Please design the pressure housing of a double-acting air cylinder, 5,000 a year. Measure from its rear mounting face.

The piston seals on 40 mm, strokes 25 mm and is 11.5 mm long over its end buffers. Its 12 mm hub reaches 1.5 mm behind the rear buffer. The front cover, 40.35 mm in diameter, has its 35 mm nose at 41.5 mm, a 30° stop cone from 40 mm diameter at 43.4 mm, and its boss's end at 54.4 mm. A DIN 472 ring for 40 mm bears on it at 49.45 mm. A 3 mm ball plugs any rear drilling.

Air: 10 bar, proof 15. Each stop strikes with 3.8 kN.

Two G1/8 ports share one side. The others stay flat, with T-slots (mouth 5.2, inside 6.5, depth 5 mm); round switch slots (3.8 mm) flank the ports. Both ends take M6 screws on a 38 mm square, or M5 through bolts with sunk heads. Room: 60 x 70 mm.

Slots and port rib run the whole length, so the outline is a solid 6063-T6 extrusion, sawn, milled to 55 mm and anodised. The cover's boss then lies 0.6 mm below the front face.

Subtracting stroke and piston from the cover's nose puts the bore's floor at 5 mm. That wall takes the strike, so it meets the bore in a 1.5 mm radius. A 13 x 2.5 mm recess clears the hub.

The square is 53.5 mm wide, which leaves 2.46 mm between slots and bore. A rib rising to 34.25 mm above the axis gives each port 8 mm of full thread and leaves at least 2.15 mm of wall under it, beside the air ways.

The retracted piston lies under the rear port. A 1.5 mm wide pocket therefore carries air from the port's foot to the piston's rear rim; a 2.8 mm drilling with the ball's seat joins it. The front port has a 2.8 mm drop just behind the cover's cone.

Mounting holes have a 5.1 mm core, tapped M6 at both ends, so M5 bolts pass.

The model, in CadQuery:

```python
"""Body. Z = 0 at the closed rear face."""

import math
import cadquery as cq

BORE = 40
WIDTH = 53.5
HEIGHT = 61
LENGTH = 55
CORNER_R = 1
EDGE_R = 0.15
RIB_W = 15
RIB_TOP = HEIGHT - WIDTH / 2
CROWN_R = 30
VALLEY_W = 32.4
VALLEY_DEPTH = 2
T_SPACING = 17
T_MOUTH = 5.2
T_INSIDE = 6.5
T_DEPTH = 5
T_LIP = 1.8
T_CORNER_R = 0.4
C_ANGLE = 22.7
C_CENTRE_R = 26.8
C_INSIDE = 3.8
C_NECK = 3.1
C_SHOULDER = 0.9
TAP_LEAD = 2.5  # pitches past the last full turn
CHIP_ROOM = 1.5  # pitches of core hole under the tip
HOLE_PITCH = 38
HOLE_CORE = 5.1  # near the largest minor diameter of M6, so that an M5 bolt passes
HOLE_THREAD, HOLE_THREAD_PITCH = 6, 1  # drawn at the major diameter; the crests stand at the core's
HOLE_COUNTERSINK_D = 6.3  # a little past the thread as it is drawn
HOLE_FULL_THREAD = 12
HOLE_TAP_DEPTH = HOLE_FULL_THREAD + TAP_LEAD * HOLE_THREAD_PITCH
COUNTERBORE_D = 9
COUNTERBORE_DEPTH = 5.7
PORT_D = 9.73
PORT_PITCH = 0.907
PORT_CORE = 8.8
PORT_FULL_THREAD = 8  # DIN 3852-2; ISO 16030 asks for 7.4
PORT_TAP_DEPTH = round(PORT_FULL_THREAD + TAP_LEAD * PORT_PITCH, 1)
PORT_DEPTH = round(PORT_TAP_DEPTH + CHIP_ROOM * PORT_PITCH, 1)
REAR_PORT_Z = 9.5
FRONT_PORT_Z = LENGTH - 11
DRILL_POINT = 140
PASSAGE_Y = 23.5
PASSAGE_D = 2.8
PASSAGE_DEPTH = 7
POCKET_D = 20
POCKET_W = 1.5  # ends behind the front edge of the guide band
SPOT_FACE_D = 8.5
SPOT_FACE_DEPTH = 0.5  # and the radius round its floor
BALL_D = 3
BALL_SEAT_D = 2.95  # reamed 0.05 tight
BALL_COUNTERSINK_D = 3.2
BALL_Z = 1.9  # below the mounting face
BALL_SEAT_DEPTH = round(BALL_Z + math.sqrt(BALL_D**2 - PASSAGE_D**2) / 2, 2)
HUB_D, HUB_L = 12, 2.5  # gives the rod's thread a full diameter of grip
FLOOR_Z = 5  # the rear wall takes the piston's strike on every return stroke
FLOOR_R = 1.5  # from floor to bore
POCKET_Z = FLOOR_Z + 1.2  # the air pocket keeps out of the root of that radius, and opens onto the piston's chamfer
FLOOR_RECESS_D = HUB_D + 1  # takes the piston's hub
SEAT_D = 40.4  # H8; just enough over the bore to give the cover a cone to stop on
LEAD_ANGLE = 30  # of most cones that a seal or snap fit passes
CONE_Z = 43.4  # the cover's stop and the piston seal's lead-in
MOUTH_LEAD = 0.7
GROOVE_LEAD = 0.6  # leads the seals out of the ring groove into the seat
FRONT_DROP_Z = CONE_Z - PASSAGE_D / 2 - 0.2
FRONT_DROP_Y = BORE / 2 - 0.5
PORT_RELIEF_DEPTH, PORT_RELIEF_W = 0.4, 3.4  # keeps the drop's edge off the piston seal on its way in
PORT_RELIEF_Z = FRONT_DROP_Z - PASSAGE_D / 2
RING_GROOVE_D, RING_GROOVE_W = 42.7, 1.85
RING_MARGIN = 3.8
RING_GROOVE_Z = LENGTH - RING_MARGIN - RING_GROOVE_W
LEAD = math.tan(math.radians(LEAD_ANGLE))


def half_section(points):
    """A closed outline of (radius, z) in the XZ plane, to be revolved about Z."""
    return cq.Workplane("XZ").polyline(points).close()


def body_profile():
    """The extruded section: a square with a port rib, six T-slots and two round slots."""
    half = WIDTH / 2
    slot_starts = [(half - T_DEPTH, -T_SPACING / 2), (half - T_DEPTH, T_SPACING / 2)]
    t_slots = (
        cq.Workplane()
        .pushPoints(slot_starts)
        .rect(T_DEPTH - T_LIP, T_INSIDE, centered=(False, True))
        .extrude(LENGTH)
        .pushPoints(slot_starts)
        .rect(T_DEPTH + 1, T_MOUTH, centered=(False, True))
        .extrude(LENGTH)
    )
    round_slot = (
        cq.Workplane()
        .moveTo(0, C_INSIDE / 2)
        .threePointArc((-C_INSIDE / 2, 0), (0, -C_INSIDE / 2))
        .lineTo(C_SHOULDER, -C_INSIDE / 2)
        .lineTo(C_SHOULDER, C_INSIDE / 2)
        .close()
        .extrude(LENGTH)
        .moveTo(0, 0)
        .rect(CROWN_R - C_CENTRE_R + 1, C_NECK, centered=(False, True))
        .extrude(LENGTH)
        .translate((C_CENTRE_R, 0, 0))
    )
    crown = (
        cq.Workplane()
        .circle(CROWN_R)
        .extrude(LENGTH)
        .intersect(cq.Workplane().rect(VALLEY_W, CROWN_R, centered=(True, False)).extrude(LENGTH))
    )
    valley = (
        cq.Workplane()
        .polyline([
            (-VALLEY_W / 2, half), (VALLEY_W / 2, half),
            (VALLEY_W / 2 - VALLEY_DEPTH, half - VALLEY_DEPTH),
            (-VALLEY_W / 2 + VALLEY_DEPTH, half - VALLEY_DEPTH)])
        .close()
        .extrude(LENGTH)
    )
    rib = cq.Workplane().rect(RIB_W, RIB_TOP, centered=(True, False)).extrude(LENGTH)
    profile = (
        cq.Workplane()
        .rect(WIDTH, WIDTH)
        .extrude(LENGTH)
        .edges("|Z")
        .fillet(CORNER_R)
        .cut(valley)
        .union(crown)
        .union(rib)
    )
    for angle in (180, 270, 360):
        profile = profile.cut(t_slots.rotate((0, 0, 0), (0, 0, 1), angle))
    for angle in (90 - C_ANGLE, 90 + C_ANGLE):
        profile = profile.cut(round_slot.rotate((0, 0, 0), (0, 0, 1), angle))

    def slot_corner(edge, *depths):
        """Whether the edge is a corner of a T-slot that lies at one of these depths under its face."""
        c = edge.Center()
        return (min(abs(c.x), abs(c.y)) < T_SPACING and c.y < T_SPACING
                and any(math.isclose(half - max(abs(c.x), abs(c.y)), depth, abs_tol=1e-4) for depth in depths))

    def crown_corner(edge):
        c = edge.Center()
        return c.y > 0 and abs(c.x) < VALLEY_W / 2 + 1 and math.hypot(c.x, c.y) > C_CENTRE_R + C_SHOULDER / 2

    return (
        profile
        .edges("|Z")
        .filter(lambda e: slot_corner(e, 0, T_DEPTH))
        .fillet(T_CORNER_R)
        .edges("|Z")
        .filter(lambda e: slot_corner(e, T_LIP) or crown_corner(e))
        .fillet(EDGE_R)
    )


bore, seat, groove = BORE / 2, SEAT_D / 2, RING_GROOVE_D / 2
rear_face = cq.Workplane(cq.Plane((0, 0, 0), (1, 0, 0), (0, 0, -1)))
front_face = cq.Workplane("XY", origin=(0, 0, LENGTH))
rib_face = cq.Workplane("ZX", origin=(0, RIB_TOP, 0))

body = body_profile()

# Blind bore with the cover's cone and seat, the ring groove and a lead-in
blind_bore = half_section([
    (0, FLOOR_Z), (bore, FLOOR_Z), (bore, CONE_Z), (seat, CONE_Z + (seat - bore) / LEAD),
    (seat, RING_GROOVE_Z - GROOVE_LEAD), (seat + GROOVE_LEAD * LEAD, RING_GROOVE_Z),
    (groove, RING_GROOVE_Z), (groove, LENGTH - RING_MARGIN), (seat, LENGTH - RING_MARGIN),
    (seat, LENGTH - MOUTH_LEAD), (seat + MOUTH_LEAD * LEAD, LENGTH), (0, LENGTH)]).revolve()
# Radius round the floor
blind_bore = blind_bore.faces("<Z").edges().fillet(FLOOR_R)
body = body.cut(blind_bore)

# Recess in the floor for the piston's hub
body = body.cut(cq.Workplane(origin=(0, 0, FLOOR_Z - HUB_L)).circle(FLOOR_RECESS_D / 2).extrude(HUB_L))

# Crescent relief under the front port, with a ramp that leads the piston seal back onto the bore
relief = cq.Workplane(origin=(0, bore + PORT_RELIEF_DEPTH - POCKET_D / 2, PORT_RELIEF_Z)).circle(POCKET_D / 2)
ramp = cq.Solid.extrudeLinear(
    cq.Face.makeFromWires(relief.val()),
    cq.Vector(0, -LEAD, -1).normalized() * (2 * PORT_RELIEF_DEPTH / LEAD),
)
body = body.cut(relief.extrude(PORT_RELIEF_W)).cut(ramp)

# Mounting holes, counterbored, countersunk and tapped at the rear and likewise at the front
for face in (rear_face, front_face):
    body = (
        body
        .copyWorkplane(face)
        .rarray(HOLE_PITCH, HOLE_PITCH, 2, 2)
        .hole(COUNTERBORE_D, COUNTERBORE_DEPTH)
        .copyWorkplane(face.workplane(offset=-COUNTERBORE_DEPTH))
        .rarray(HOLE_PITCH, HOLE_PITCH, 2, 2)
        .cskHole(HOLE_THREAD, HOLE_COUNTERSINK_D, 90, HOLE_TAP_DEPTH)
    )
body = body.copyWorkplane(front_face).rarray(HOLE_PITCH, HOLE_PITCH, 2, 2).hole(HOLE_CORE, LENGTH)

# Ports
ports = [(REAR_PORT_Z, 0), (FRONT_PORT_Z, 0)]
body = (
    body
    .copyWorkplane(rib_face)
    .pushPoints(ports)
    .hole(PORT_CORE, PORT_DEPTH)
    .pushPoints(ports)
    .hole(PORT_D, PORT_TAP_DEPTH)
    # Drop from the front port into the bore
    .pushPoints([(FRONT_DROP_Z, 0)])
    .hole(PASSAGE_D, RIB_TOP - FRONT_DROP_Y)
)

# Lengthwise drilling with the ball's seat, its countersink and the spot face
point = PASSAGE_D / 2 / math.tan(math.radians(DRILL_POINT / 2))
passage = half_section([
    (0, 0), (BALL_COUNTERSINK_D / 2, 0), (BALL_COUNTERSINK_D / 2, SPOT_FACE_DEPTH),
    (BALL_SEAT_D / 2, SPOT_FACE_DEPTH + (BALL_COUNTERSINK_D - BALL_SEAT_D) / 2),
    (BALL_SEAT_D / 2, BALL_SEAT_DEPTH), (PASSAGE_D / 2, BALL_SEAT_DEPTH),
    (PASSAGE_D / 2, PASSAGE_DEPTH), (0, PASSAGE_DEPTH + point)]).revolve().translate((0, PASSAGE_Y, 0))
spot_face = (
    cq.Workplane(origin=(0, PASSAGE_Y, -SPOT_FACE_DEPTH))
    .circle(SPOT_FACE_D / 2)
    .extrude(2 * SPOT_FACE_DEPTH)
    .faces(">Z")
    .edges()
    .fillet(SPOT_FACE_DEPTH)
)
body = body.cut(passage).cut(spot_face)

# Pocket from the end of the bore into the drilling and the port's foot
pocket = cq.Workplane(origin=(0, PASSAGE_Y - POCKET_D / 2, POCKET_Z)).circle(POCKET_D / 2).extrude(POCKET_W)
body = body.cut(pocket)

result = body
```
